A slide-in battery pack for a toy drone has a lower case and this upper half, which encloses the cell and guards it in a crash.

Datum: pack's centre plane x = 0, y toward the tail, the ground under the drone's feet z = 0. All in mm.
- Joint with the case at z 29: x ±15, y –19 to 70. Bay ceiling z 40; the bay ends at y 59.5 and fingers pull the rest.
- Cell 35 g: x ±13, y –6.5 to 49.5, top z 33.8, with foam on top 1.5 thick when squeezed. Its power leads leave in front within x ±4, thin charging leads behind, beyond x ±6.8.
- Power socket in the front wall, 10 x 5 round z 29, with a 12 x 7 collar inside.
- Behind: USB-C opening 9.3 x 3.6 round z 29; charger board y 55.2 to 68.6, top z 27.35.
- Case pegs 1.6 across at (±10.6, 62.7) and (±10.5, –14.5), up to z 29.55. The case has no cell wall behind the cell within x ±6.9. There its latch, a tongue 11 wide, springs up to z 22.2 ahead of the charger board.
- Drop from 0.5 m. 100,000 a year.

A soft pouch cell must not shift or meet an edge when the drone falls. The lid is a stiff ABS moulding with 1.2 mm walls, its roof at z = 39.75, 0.25 mm under the bay's ceiling.

Four ribs come down to z = 35.3 and squeeze the foam to its 1.5 mm. In front of the cell, two wings leave 8.4 mm between them for the leads. Behind it, a middle wall 12.4 mm wide reaches down past the joint to z = 22.8. It fills the gap in the case's wall and keeps the cell off the charger board's edge.

Ribs behind the power socket's collar take the push when the pack is plugged in. Four bosses fit over the case's pegs with 1.75 mm holes for cement, and the rear pair also keeps the charger board down.

The socket openings are cut from the joint, so they need no slides. Outside the bay, three ribs 0.7 mm high on the roof and sides give fingers a grip.

The model, in build123d:

```python
"""Battery lid."""

import math
from build123d import *

WALL = 1.2
DRAFT = 1.0
GLUE_GAP = 0.1
BELLY_Z = 16.9
CHASSIS_WALL = 1.5
TRAY_Z = 40
PACK_X, PACK_Y, PACK_SPLIT, PACK_PLAY = 15, (-19, 70), 29, 0.25
PACK_Z = (BELLY_Z + CHASSIS_WALL + PACK_PLAY, TRAY_Z - PACK_PLAY)
CELL, CELL_AT = (26, 56, 12), (21.5, 21.8)  # its middle's y, its underside's z
CELL_ENDS = (CELL_AT[0] - CELL[1] / 2, CELL_AT[0] + CELL[1] / 2)
CELL_RIBS_X = (3, 8.5)
CELL_RIB_W = 1.0
PAD_FITTED = 1.5
LEAD_GAP_X = 4.2
GRIP_RIBS_Y = (61.4, 63.8, 66.2)
GRIP_RIB_W = 1.0
GRIP_RIB_H = 0.7
LATCH_W = 11
CONNECTOR_W = 10
CONNECTOR_H = 5
CONNECTOR_COLLAR = 1.0
USB_OPENING, USB_AXIS = (9.3, 3.6), 1.65  # USB Type-C receptacle; its axis over the board
CHARGE_LAMP_X, CHARGE_LAMP_W = 8.6, 2  # the lamp's window, clear of a USB plug's 12.35 mm grip
PACK_PEGS = [(10.6, 62.7), (10.5, -14.5)]
SMALL_BOARD_T = 0.8
CHARGER_BOARD, CHARGER_Z = (13.2, 55.2, 68.6), PACK_SPLIT - USB_AXIS - SMALL_BOARD_T


def outline(*corners):
    """A face on XY through corners (x, y) or (x, y, radius)."""
    edges, joints = [], []
    for before, corner, after in zip(corners[-1:] + corners[:-1], corners, corners[1:] + corners[:1]):
        p = Vector(*corner[:2])
        if len(corner) < 3 or not corner[2]:
            joints.append((p, p))
            continue
        a, b = (Vector(*before[:2]) - p).normalized(), (Vector(*after[:2]) - p).normalized()
        half = math.radians(a.get_angle(b)) / 2
        run = corner[2] / math.tan(half)
        middle = p + (a + b).normalized() * corner[2] * (1 / math.sin(half) - 1)
        joints.append((p + a * run, p + b * run))
        edges.append(Edge.make_three_point_arc(p + a * run, middle, p + b * run))
    edges += [Edge.make_line(u[1], v[0]) for u, v in zip(joints, joints[1:] + joints[:1])]
    return upward(Face(Wire(edges)))


def upward(face):
    """The face with its outline running anticlockwise, so that it is drawn toward +z."""
    return face if face.normal_at().Z > 0 else Face(Wire([e.reversed(reconstruct=True) for e in reversed(face.outer_wire().order_edges())]))


def rectangle(x0, x1, y0, y1, r=0):
    return outline((x0, y0, r), (x1, y0, r), (x1, y1, r), (x0, y1, r))


def prism(face, z0, z1, draft=0.0):
    """The face, lying at z0, drawn to z1; it narrows on the way by the draft."""
    way = Vector(0, 0, abs(z1 - z0))
    solid = Solid.extrude_taper(face, way, draft) if draft else Solid.extrude(face, way)
    return (solid if z1 > z0 else solid.mirror(Plane.XY)).translate((0, 0, z0))


def block(x0, x1, y0, y1, z0, z1, draft=0.0, r=0):
    return prism(rectangle(x0, x1, y0, y1, r), z0, z1, draft)


def peg(x, y, d, z0, z1, draft=0.0):
    """A round boss or hole that is d across at z0 and narrows toward z1."""
    at = Plane((x, y, z0), x_dir=(1, 0, 0), z_dir=(0, 0, math.copysign(1, z1 - z0)))
    height = abs(z1 - z0)
    return Solid.make_cone(d / 2, d / 2 - height * slope(draft), height, at) if draft else Solid.make_cylinder(d / 2, height, at)


def both_sides(*shapes):
    return [s for shape in shapes for s in (shape, shape.mirror(Plane.YZ))]


def slope(degrees):
    return math.tan(math.radians(degrees))


def solids_of(found):
    return Part(Compound([s for part in (found if isinstance(found, list) else [found]) for s in part.solids()]).wrapped)


def common(a, b):
    return solids_of(a.intersect(b))


def pair(*places):
    """Each place, and its mirror image on the right side."""
    return [(side * x, y) for x, y in places for side in (1, -1)]


FRONT_VIEW = Plane((0, 0, 0), x_dir=(1, 0, 0), z_dir=(0, -1, 0))  # sketch (x, z), drawn toward -y


def pack_half(z, inset=0.0):
    """The pack from its seam to the face at z."""
    with BuildPart() as half:
        add(block(-PACK_X + inset, PACK_X - inset, PACK_Y[0] + inset, PACK_Y[1] - inset, PACK_SPLIT, z + math.copysign(inset, PACK_SPLIT - z), 0.6, 2.4 - inset))
        fillet(half.edges().group_by(Axis.Z)[0 if z < PACK_SPLIT else -1], 1.6 - inset)
    return half.part


def socket_ribs(z):
    """From the face at z to the seam: they back the power socket's collar when the pack is pushed home, and the cell's front wall in a crash."""
    x, y = CONNECTOR_W / 2 + GLUE_GAP, PACK_Y[0] + WALL + CONNECTOR_COLLAR + 2 * GLUE_GAP
    return both_sides(block(x, x + WALL, y, CELL_WALLS[0][1] - 0.3, PACK_SPLIT, z, -0.5))


CELL_WALLS = [(CELL_ENDS[0] - PAD_FITTED - WALL, CELL_ENDS[0] - PAD_FITTED), (CELL_ENDS[1] + PAD_FITTED, CELL_ENDS[1] + PAD_FITTED + WALL)]
CELL_TOP, PACK_WALL_X = CELL_AT[1] + CELL[2], PACK_X - WALL / 2


def grip_ribs(z):
    """Down both sides of the tail, from the seam toward the face at z."""
    end = z + math.copysign(2, PACK_SPLIT - z)
    return both_sides(*[block(PACK_WALL_X, PACK_X + GRIP_RIB_H, y - GRIP_RIB_W / 2, y + GRIP_RIB_W / 2, PACK_SPLIT, end, 0.6, 0.3) for y in GRIP_RIBS_Y])


def pack_openings():
    """For the power socket in front, and the charging socket and its lamp behind; all open to the seam."""
    (w, h), x, z = USB_OPENING, CONNECTOR_W / 2 + GLUE_GAP, CONNECTOR_H / 2 + GLUE_GAP
    return [block(-x, x, PACK_Y[0] - 1, PACK_Y[0] + 2, PACK_SPLIT - z, PACK_SPLIT + z),
            FRONT_VIEW * block(-w / 2, w / 2, PACK_SPLIT - h / 2, PACK_SPLIT + h / 2, -PACK_Y[1] - 1, -PACK_Y[1] + 2, r=0.5),
            block(CHARGE_LAMP_X - CHARGE_LAMP_W / 2, CHARGE_LAMP_X + CHARGE_LAMP_W / 2, PACK_Y[1] - 2, PACK_Y[1] + 1, PACK_SPLIT - h / 2, PACK_SPLIT)]


CHARGER_TOP = CHARGER_Z + SMALL_BOARD_T

roof = PACK_Z[1] - WALL
with BuildPart() as lid:
    add(pack_half(PACK_Z[1]))
    add([pack_half(PACK_Z[1], WALL), *pack_openings()], mode=Mode.SUBTRACT)
    add([*socket_ribs(roof), *grip_ribs(PACK_Z[1])])
    add([block(-PACK_X + 3, PACK_X - 3, y - GRIP_RIB_W / 2, y + GRIP_RIB_W / 2, PACK_Z[1], PACK_Z[1] + GRIP_RIB_H, DRAFT, 0.3) for y in GRIP_RIBS_Y])
    # the cell's box: the front wall's wings, ribs over the pads, and the middle of the rear wall, which shields the charger board's edge
    front, rear = CELL_WALLS
    add(common(Compound(both_sides(block(LEAD_GAP_X, PACK_WALL_X, *front, PACK_SPLIT, roof + 0.5, -0.5))), pack_half(PACK_Z[1], WALL / 2)))
    add(both_sides(*[block(x - CELL_RIB_W / 2, x + CELL_RIB_W / 2, front[1] + 4, rear[0] - 4, CELL_TOP + PAD_FITTED, roof, -0.5) for x in CELL_RIBS_X]))
    half, foot = LATCH_W / 2 + 0.7, CELL_AT[1] + 1
    add(block(-half, half, *rear, foot, roof, -0.5))
    for x in (half - WALL, -half):
        add(block(x, x + WALL, rear[1] - 0.3, CHARGER_BOARD[1] - 0.4, foot, roof, -0.5))
    for x, y in pair(*PACK_PEGS):
        add(peg(x, y, 3.6, CHARGER_TOP + GLUE_GAP, roof, -0.5))
        add(peg(x, y, 1.75, CHARGER_TOP, CHARGER_TOP + 7, 0.5), mode=Mode.SUBTRACT)

result = lid.part
```
